Three coloured glasses swing in and out of a spectrophotometer's beam on a frame beneath the optical box. This shaft is the frame's pivot.

- It turns in two bushes of 8 mm bore, fixed in the box's floor. From the lower bush's underside they span 0 to 8 mm and 11 to 19 mm.
- The upper bush has a flange 16 mm across, and its top face must carry the weight of shaft and frame.
- The frame is a 2 mm plate with a 5.6 mm square hole. Its top face may lie up to 0.2 mm below the lower bush. It is fitted from below after the shaft is in the box, and must come off again.
- Light crosses above the shaft from 25 mm upward.
- The frame swings 22.5° in all. A spring twists it with about 4.3 N × 17 mm = 73 N mm, and so holds the frame's own pin against a cam.
- A glass may stand 1 mm off its place, 48 mm from the axis.
- Quantity: 2,000 a year.

The shaft goes in from above and the frame is added from below, so one end has a head and the other a removable joint. It is turned from stainless 303 bar.

The head is 12 mm across and 2 mm thick. It rests on the upper bush's flange, and its top is at 21 mm, 4 mm under the light. The journal is 7.96 mm in diameter and 19.2 mm long, which leaves 0.04 mm in the bores and 0.2 mm of end float.

A glass may be 1 mm out, so the frame needs no press fit. The cam holds the frame's pin against the spring's twist, so in use the only twist on the joint to the shaft is the friction of the bushes. A milled 5.5 mm square takes that, lets the frame slide on by hand, and lets the frame hold the shaft while the screw below is driven. The square measures 7.8 mm over its corners and so comes out of the journal's own diameter, leaving a shoulder at each flat for the frame to bear on.

The square is 1.8 mm long in a 2 mm plate. An M3 screw and washer at the tapped end therefore clamp the frame against the shoulder and take up the square's 0.1 mm of play.

The model, in CadQuery:

```python
"""Frame shaft. The solid's heights start at the shoulder for the frame, 0.2 mm below the lower bush's underside; LEG_Z and SEAT_Z, where the bushes' flanges seat, are above the bench."""

import cadquery as cq

PLATE = 2
LEG_Z = 62
SEAT_Z = 77
JOURNAL, SQUARE, FLANGE_T, FLOAT = 7.96, 5.5, 2, 0.1
PIVOT_L = SEAT_Z - LEG_Z + 2 * (FLANGE_T + FLOAT)
FRAME_SHAFT = (PIVOT_L, PLATE - 0.2)


def bore(z, d, depth):
    """A hole up from a height, with its drill's point."""
    return (
        cq.Workplane("XZ", origin=(0, 0, z))
        .polyline([(0, 0), (d / 2, 0), (d / 2, depth), (0, depth + 0.3 * d)])
        .close()
        .revolve(360, (0, 0), (0, 1))
    )


length, below = FRAME_SHAFT
result = (
    cq.Workplane("XY")
    .circle(JOURNAL / 2)
    .extrude(length)
    .faces(">Z")
    .workplane()
    .circle(12 / 2)
    .extrude(2)
    .faces("<Z")
    .workplane()
    .rect(SQUARE, SQUARE)
    .extrude(below)
    .cut(bore(-below, 3, 8))
)
```
